- One cheek of a slide that runs up and down a 50 mm square post and carries a tilting instrument head.
- Datum: tilt axis, level with the post's centre.
- Inner face: 25.5 mm from the post's centre. Two bridges, 8 mm thick and 110 mm high, join the two cheeks, from 25 to 33 mm ahead of the axis and 26 to 34 mm behind it, from 16 mm below to 94 mm above.
- The lower edge, 22 mm below the axis, rests on a stop bolt.
- Outside: an M10 pivot screw on the axis, and an M8 lock screw 15 mm behind and 37 mm above it. They reach in by 9.2 and 8.5 mm and must not touch the post.
- The head's bracket is pushed on from the front, with 0.5 mm play.
- Load: 33 N m per cheek in bumps. Wet crops. Ten a year.

The screws settle the thickness. They reach 9.2 and 8.5 mm into the cheek, so 10 mm plate gives them nearly full thread and still keeps their tips off the post. No nut would fit inside.

The cheek is 304, laser-cut, since the slide rubs on the post and paint wouldn't last. It measures 78 × 122 mm, which covers both bridges with a few millimetres left for the welds. Its lower edge is straight, to sit on the stop bolt.

The lock screw is 40 mm from the axis, so 33 N m asks it for 825 N of friction.

The front edge has a 1.5 mm chamfer to lead the bracket on past its small play. It is milled on both faces, so that one piece serves left and right. The threads are cut after welding, when the cheeks no longer move.

The part in CadQuery (millimetres):

```python
"""Carriage side."""

from math import cos, radians, sin
import cadquery as cq

POST_HOLE_PITCH = 40
CARRIAGE_L, CARRIAGE_FOOT, CARRIAGE_H, CARRIAGE_T = 78, -22, 122, 10
BRIDGE_Z = CARRIAGE_FOOT + CARRIAGE_H / 2
LOCK_R = POST_HOLE_PITCH
NOSE_DOWN = 68
LOCK_AT = (-LOCK_R * cos(radians(NOSE_DOWN)), LOCK_R * sin(radians(NOSE_DOWN)))
CARRIAGE_LEAD = 1.5


def make_carriage_side():
    side = (
        cq.Workplane("XY")
        .center(0, BRIDGE_Z)
        .box(CARRIAGE_L, CARRIAGE_H, CARRIAGE_T, centered=(True, True, False))
        .edges("|Z")
        .fillet(4)
    )
    front = CARRIAGE_L / 2
    for face, inward in ((0, CARRIAGE_LEAD), (CARRIAGE_T, -CARRIAGE_LEAD)):  # on both faces, so that it serves on either side
        lead = (
            cq.Workplane("XZ")
            .polyline([(front - CARRIAGE_LEAD, face), (front, face), (front, face + inward)])
            .close()
            .extrude(CARRIAGE_H, both=True)
        )
        side = side.cut(lead)
    return (
        side.faces(">Z")
        .workplane(origin=(0, 0, 0))
        .pushPoints([(0, 0)])
        .hole(10)
        .pushPoints([LOCK_AT])
        .hole(8)
    )


result = make_carriage_side()
```
